A leaf spring 1 mm thick and 7 mm wide, with a 2.7 mm hole, has to be held on the inside of a surgical instrument's handle and be changeable with a hand tool. Below the leaf's seat the handle has a blind M2.5 × 0.45 thread, usable to 3.7 mm, in a hole 4.4 mm deep. As the handles close, the leaf levers on its seat and pulls on its fastening with up to about 180 N. Fingers and swabs pass over this spot, and it is washed and steamed at 134 °C after each operation; with two in each instrument, 6,000 are needed a year.

The load is small: 180 N on the 3.4 mm² of an M2.5 thread is 53 MPa. Corrosion and cleaning matter more, so the screw is 304 stainless, which needs no hardening. It is turned from bar, slotted with a saw, tumbled, polished and passivated.

The head is 5 mm across and bears on a ring more than 1 mm wide round the leaf's hole. It rises 2 mm, in a smooth dome above a 0.7 mm rim, so that swabs don't catch. A straight slot, 0.6 mm wide and 1 mm deep, is open at both ends and can be brushed out.

The shank is 4 mm long. Its first millimetre lies in the leaf, which locates on the thread's 2.5 mm crests. The full thread must begin within two pitches, 0.9 mm, of the head, so that its run-out stays in the leaf's hole: a shank left plain for the whole millimetre would jam in the mouth of the handle's thread before the head clamps. The other 3 mm go into the handle and stop 0.7 mm short of the end of the usable thread, so the head clamps before the point can bottom. A 0.3 mm chamfer starts the thread.

The model, in FreeCAD:

```python
"""Spring screw."""

import FreeCAD as App
import Part
from FreeCAD import Vector

HEAD_D, HEAD_H, HEAD_RIM = 5, 2, 0.7
THREAD = 2.5
SCREW_L = 4
POINT = 0.3
DRIVE_W, DRIVE_DEPTH = 0.6, 1  # driver slot

r = THREAD / 2
dome_h = HEAD_H - HEAD_RIM
dome_r = ((HEAD_D / 2) ** 2 + dome_h**2) / (2 * dome_h)

point = Part.makeCone(r - POINT, r, POINT, Vector(0, 0, -SCREW_L))
shank = Part.makeCylinder(r, SCREW_L - POINT, Vector(0, 0, POINT - SCREW_L))
dome = Part.makeSphere(dome_r, Vector(0, 0, HEAD_H - dome_r))
head = Part.makeCylinder(HEAD_D / 2, HEAD_H).common(dome)
screw = head.multiFuse([shank, point]).removeSplitter()

slot = Part.makeBox(DRIVE_W, 2 * HEAD_D, 2 * DRIVE_DEPTH,
                    Vector(-DRIVE_W / 2, -HEAD_D, HEAD_H - DRIVE_DEPTH))

result = screw.cut(slot)
Part.show(result)
```
